Forty a year are needed of a cross member that stiffens a rover's hull, walls in its battery and carries two motor driver boards. Distances are from the hull's cross mid-plane and from the floor's top face. The side walls are 266 mm apart. The battery reaches 38.5 mm from the mid-plane. Motors of 42 mm diameter lie beyond it, on axes 95 out and 32 up. The boards are 100 x 76, with M3 holes at 92 x 68, centred 84 out and 64 to either side, with their undersides 97 up. On each a row of transistors, 92 x 10 and centred 88.5 out, must shed its heat through the board and a soft pad under it, 3.5 mm thick. The battery's strap lands 93.5 up, with an M4 screw 54 out on the centre line. Water on the floor has to pass at both sides.

One folded angle does all three jobs. Its web stands 39.5 mm from the mid-plane, 1 mm clear of the battery, and its flange reaches out over the motors to 124 mm, just past the boards' far screws. It is 1.5 mm 5052, laser-cut with a single bend and welded to walls and floor.

The flange's top is 93.5 mm up, where the strap lands, and that leaves the 3.5 mm for the heat pads. Four slots lighten the flange, but the strip from 76 to 98 mm stays whole under the transistors, so that heat can run along it to the side walls.

Three windows of 72 x 70 mm lighten the web and leave 10 mm posts between them. Half-round notches of 5 mm radius at the floor let water through. The boards stand on clinched M3 standoffs and the strap screws into a clinched M4 nut, so nobody has to hold a nut under the flange.

The part in CadQuery (millimetres):

```python
"""Rib. Stiffens the hull and walls the battery in; its flange carries two drivers and leads their heat to the side walls.

y counts from the hull's cross mid-plane, but z from the ground: the floor's top face is at z = 106.5 (FLOOR_Z)."""

import cadquery as cq

SKIN = 1.5  # this part and the hull's floor
BEND_R = 2
WALL_T = 2  # side walls
HULL_X = 135
INNER_X = HULL_X - WALL_T
BELLY_Z = 105
FLOOR_Z = BELLY_Z + SKIN
LIMBER_X = 112
RIB_Y, RIB_Z, RIB_EDGE = 39.5, 200, 124
STRAP_SCREW_Y = 54
DRIVER_HOLES = (92, 68)
DRIVER_X = 64
DRIVER_Y = 84


def both(v):
    return -v, v


def grid(pitch, at=(0, 0)):
    return [(at[0] + x, at[1] + y) for x in both(pitch[0] / 2) for y in both(pitch[1] / 2)]


CLINCH = {3: (4.2, 6.3, 1.5), 4: (5.4, 7.9, 2), 5: (6.4, 8.7, 2)}  # hole, body, height
DRIVER_POSTS = [p for x in both(DRIVER_X) for p in grid(DRIVER_HOLES, (x, DRIVER_Y))]

rib = (
    cq.Workplane("YZ")
    .polyline(
        [
            (RIB_EDGE, RIB_Z),
            (RIB_Y, RIB_Z),
            (RIB_Y, FLOOR_Z),
            (RIB_Y + SKIN, FLOOR_Z),
            (RIB_Y + SKIN, RIB_Z - SKIN),
            (RIB_EDGE, RIB_Z - SKIN),
        ]
    )
    .close()
    .extrude(INNER_X, both=True)
    .edges(cq.selectors.NearestToPointSelector((0, RIB_Y + SKIN, RIB_Z - SKIN)))
    .fillet(BEND_R)
    .edges(cq.selectors.NearestToPointSelector((0, RIB_Y, RIB_Z)))
    .fillet(BEND_R + SKIN)
)

windows = (
    cq.Workplane("XZ", origin=(0, RIB_Y, (FLOOR_Z + RIB_Z) / 2))
    .placeSketch(cq.Sketch().rarray(82, 1, 3, 1).rect(72, 70).reset().vertices().fillet(12))
    .extrude(-SKIN)
)
limbers = (
    cq.Workplane("XZ", origin=(0, RIB_Y, FLOOR_Z))
    .pushPoints([(x, 0) for x in both(LIMBER_X)])
    .circle(5)
    .extrude(-SKIN)
)

flange = cq.Workplane("XY", origin=(0, 0, RIB_Z))
slots = (
    flange.pushPoints([(x, DRIVER_Y + dy) for x in both(DRIVER_X) for dy in (-17, 23)])
    .slot2D(72, 18)
    .extrude(-SKIN)
)
driver_holes = flange.pushPoints(DRIVER_POSTS).circle(CLINCH[3][0] / 2).extrude(-SKIN)
strap_hole = flange.pushPoints([(0, STRAP_SCREW_Y)]).circle(CLINCH[4][0] / 2).extrude(-SKIN)

result = rib.cut(windows).cut(limbers).cut(slots).cut(driver_holes).cut(strap_hole)
```
